One part is to serve as both the middle and the top floor of a classroom robot car. Positions are x, y from its centre, x forward.

- Both floors: M3 posts at (±100.5, ±50). A circuit board on M3 holes at (21.8, 27.8), (-30.2, 22.7), (-30.2, -5.3) and (20.6, -20.5).
- Middle floor: sensor brackets, each on two M3 screws, at (±7, 70), (±7, -70) and (116, ±7).
- Top floor: a battery box on M3 screws at (-116, 12) and (-116, -8), and a snap-in rocker switch that needs an opening of 19.2 x 13 mm at (-20, 41) and a panel of 0.8 to 2.5 mm.

The top floor carries 5 N anywhere between the posts. Bundles of thin leads pass from floor to floor, and pupils will add M3 fittings. The car must fit 320 x 200 mm. We need 4,000 a year for dry rooms.

Both floors share their posts and board holes, so a single flat plate can carry every opening that either needs. On the middle floor the switch's opening simply becomes a way for cables.

The plate is aluminium 5052-H32, cut by laser and powder coated white. At 1.5 mm it suits the switch's snaps. With 5 N midway between posts 201 mm apart, a strip 100 mm wide sags 5 x 201³ / (48 x 70,000 x 28) = 0.4 mm, so it needs no folded edge.

It measures 255 x 150 mm and narrows to 100 mm between the side tabs and the ears. The tabs are 37 mm wide and reach y = ±75, to hold the side brackets. A slot 63 x 3.2 mm across each end takes the front bracket at one end and the battery box at the other. Windows of 21 x 10.4 mm and smaller slots pass the leads, and spare 3.2 mm holes serve the pupils.

CAD program (CadQuery, mm):

```python
"""Upper deck."""

import math
import cadquery as cq

M3_CLEAR = 3.2
SHEET = 1.5
DECK_LENGTH, DECK_WIDTH, WAIST = 255, 150, 100
NOSE_RADIUS, NOSE_HALF = 150, 42  # the arc across each end, and how far to the side it runs
EAR_X = 95
TAB = 37
POST_X = 100.5
POST_Y = 50
TAB_HOLE = (7, 70)
QUARTER_HOLES = [(POST_X, POST_Y), (110, 58.5), (117, 46.5), (124, 7), (85.5, 44), TAB_HOLE]  # in all four quarters
TAB_MIDDLE_Y, AXLE_HOLE_X = 56.5, 58
STRIP_HOLES = [(30, 39), (46, 39)]  # upper decks, in all four quarters but at the switch
WIDE_HOLES = [(55, 42.5), (55, -42.5), (37, 42.5), (37, -42.5), (26.5, -32), (108, -31)]  # the upper decks have them end for end
WIDE_HOLE, UPPER_TAB_HOLE = 3.6, (12.5, -45)
NOSE_SLOT_X, NOSE_SLOT_LENGTH = 116, 63
EAR_SLOT = ((101, 63.5), (114.5, 37.5))
NOSE_OPENING_X, NOSE_OPENING = 99, 18
WINDOW_X, WINDOW_Y, WINDOW, WINDOW_NOTCH = 58.5, 24.2, (21, 10.4), (7, 4)
VENT_X, VENT_YS, VENT = 94, (17, 25, 32.5), (8, 4)
STRAP_SLOT_X, STRAP_SLOT_Y, STRAP_SLOT, EDGE_NOTCH = 37.5, 28, (12, 3), 1
TAB_SLOT_Y, TAB_SLOT = 48.5, (15, 3.2)
SWITCH_AT = (-20, 41)


def quarters(x, y):
    return [(x, y), (-x, y), (-x, -y), (x, -y)]


DRIVER_X = 63.5
DRIVER_Y = -1.5
DRIVER_PITCH = 37
DRIVER_MOUNTS = quarters(DRIVER_PITCH / 2, DRIVER_PITCH / 2)
DRIVER_HOLES = [(end * DRIVER_X + x, DRIVER_Y + y) for end in (1, -1) for x, y in DRIVER_MOUNTS]
UNO_CORNER = (35.8, 30.3)
UNO_HOLES = [(13.97, 2.54), (66.04, 7.62), (66.04, 35.56), (15.24, 50.8)]  # Uno R3
CONTROLLER_HOLES = [(UNO_CORNER[0] - x, UNO_CORNER[1] - y) for x, y in UNO_HOLES]
ROCKER_SWITCH_CUT_L = 19.2  # cut-out length
ROCKER_SWITCH_CUT_W = 13  # cut-out width

# edge: the corners of one wheel recess, from the tab to the ear
side, near, far = WAIST / 2, STRAP_SLOT_X - STRAP_SLOT[0] / 2, STRAP_SLOT_X + STRAP_SLOT[0] / 2
edge = [(TAB / 2, side), (near, side), (near, side - EDGE_NOTCH), (far, side - EDGE_NOTCH), (far, side)]

# One quarter of the deck
nose_centre = DECK_LENGTH / 2 - NOSE_RADIUS
nose_angle = math.asin(NOSE_HALF / NOSE_RADIUS)
nose = (nose_centre + NOSE_RADIUS * math.cos(nose_angle), NOSE_HALF)
nose_middle = (
    nose_centre + NOSE_RADIUS * math.cos(nose_angle / 2),
    NOSE_RADIUS * math.sin(nose_angle / 2),
)
outline = (
    cq.Workplane("XY")
    .moveTo(DECK_LENGTH / 2, 0)
    .threePointArc(nose_middle, nose)
    .tangentArcPoint((EAR_X, DECK_WIDTH / 2), relative=False)
)
for x, y in [(EAR_X, side), *reversed(edge), (TAB / 2, DECK_WIDTH / 2), (0, DECK_WIDTH / 2), (0, 0)]:
    outline = outline.lineTo(x, y)

ear_corner = cq.selectors.NearestToPointSelector((EAR_X, DECK_WIDTH / 2, -SHEET / 2))
tab_corner = cq.selectors.NearestToPointSelector((TAB / 2, DECK_WIDTH / 2, -SHEET / 2))
(ear_x1, ear_y1), (ear_x2, ear_y2) = EAR_SLOT
ear_slot_length = math.dist(*EAR_SLOT) + M3_CLEAR
ear_slot_angle = math.degrees(math.atan2(ear_y2 - ear_y1, ear_x2 - ear_x1))

quarter = (
    outline.close()
    .extrude(-SHEET)
    .edges("|Z").edges(ear_corner).fillet(1)
    .edges("|Z").edges(tab_corner).fillet(2)
    .pushPoints([(WINDOW_X, WINDOW_Y)]).rect(*WINDOW).cutThruAll()
    .pushPoints([(WINDOW_X, WINDOW_Y - (WINDOW[1] + WINDOW_NOTCH[1]) / 2)]).rect(*WINDOW_NOTCH).cutThruAll()
    .pushPoints([(VENT_X, y) for y in VENT_YS]).rect(*VENT).cutThruAll()
    .pushPoints([(STRAP_SLOT_X, STRAP_SLOT_Y)]).rect(*STRAP_SLOT).cutThruAll()
    .pushPoints([(0, TAB_SLOT_Y)]).rect(*TAB_SLOT).cutThruAll()
    .pushPoints([(NOSE_SLOT_X, 0)]).slot2D(NOSE_SLOT_LENGTH, M3_CLEAR, 90).cutThruAll()
    .pushPoints([((ear_x1 + ear_x2) / 2, (ear_y1 + ear_y2) / 2)])
    .slot2D(ear_slot_length, M3_CLEAR, ear_slot_angle).cutThruAll()
)

strip_holes = [p for hole in STRIP_HOLES for p in quarters(*hole) if math.dist(p, SWITCH_AT) > ROCKER_SWITCH_CUT_W]
holes = [
    *[p for hole in QUARTER_HOLES for p in quarters(*hole)],
    (0, TAB_MIDDLE_Y),
    (0, -TAB_MIDDLE_Y),
    *strip_holes,
    *DRIVER_HOLES,
    *CONTROLLER_HOLES,
]
wide_holes = [(AXLE_HOLE_X, 0), (-AXLE_HOLE_X, 0), UPPER_TAB_HOLE, *[(-x, y) for x, y in WIDE_HOLES]]

deck = (
    quarter.mirror("XZ", union=True)
    .mirror("YZ", union=True)
    .pushPoints([(NOSE_OPENING_X, 0), (-NOSE_OPENING_X, 0)]).circle(NOSE_OPENING / 2).cutThruAll()
    .pushPoints(holes).circle(M3_CLEAR / 2).cutThruAll()
    .pushPoints(wide_holes).circle(WIDE_HOLE / 2).cutThruAll()
    .pushPoints([SWITCH_AT]).rect(ROCKER_SWITCH_CUT_L, ROCKER_SWITCH_CUT_W).cutThruAll()
)

result = deck
```
